A sprung beam under a warehouse robot rocks by 2.5° each way on this part, which is fixed in the beam for good. The beam is a steel plate 15.88 mm thick, and its middle plane is the datum; the hole in it may suit the part. On each side a dry flanged bush with a 25 mm bore starts 24.98 mm from the datum and reaches to 41.5 mm. Its flange is 35 mm across and takes side thrust. The bearing blocks end at 45.5 mm. Each bush carries up to 4.5 kN. Side play should be small but never zero. The robots need 2,000 of these a year.

The part is a stub axle with a thick middle to weld and two thin ends to run in bushes. I turn it from 38.1 mm bright bar in S355, which welds well.

The middle stays at bar size for 49.75 mm. That leaves 17 mm beside the beam on each side for a weld bead, and a shoulder wider than the 35 mm flange. The flanges are 49.95 mm apart, so there is 0.1 mm of play at each end.

The journals are 24.96 mm across and reach to the blocks' outer faces, 91 mm over all. At the shoulder, 4.5 kN on a lever of about 9 mm gives 27 MPa, so the bushes set the diameter, not strength. Welding pulls the shaft out of square, so the journals keep stock and are ground square to the beam afterwards.

The part in FreeCAD (millimetres):

```python
"""Bogie shaft. MIG-welded into the carrier from both sides."""

import FreeCAD as App
import Part
from FreeCAD import Vector

THICK_T = 19.05
LEAD = 0.5  # lead-in chamfers
BOGIE_SPAN = 36
PIN_PLAY = 0.04
SHAFT_D = 38.1
JOURNAL_D = 25
JOURNAL_FLANGE_T = 1.5
BOGIE_END_PLAY = 0.1


def turned(profile):
    """A profile of (radius, z) revolved about z."""
    points = [Vector(r, 0, z) for r, z in profile]
    half = Part.Face(Part.makePolygon(points + points[:1]))
    return half.revolve(Vector(0, 0, 0), Vector(0, 0, 1), 360)


def shaft_end(span, play, stock=0):
    """From one end of a shaft toward its middle. span: from there to a bearing block's middle; play: at its bush's flange; stock: for grinding the journal."""
    end, neck, r = span + THICK_T / 2, span - THICK_T / 2 - JOURNAL_FLANGE_T - play, (JOURNAL_D - PIN_PLAY) / 2
    return [(r - 1, end), (r + stock, end - 1 - stock), (r + stock, neck), (SHAFT_D / 2 - LEAD, neck), (SHAFT_D / 2, neck - LEAD)]


span = BOGIE_SPAN
play = BOGIE_END_PLAY

half = [(0, shaft_end(span, play)[0][1]), *shaft_end(span, play)]
part = turned([(r, -z) for r, z in half] + half[::-1])

result = part
Part.show(result)
```
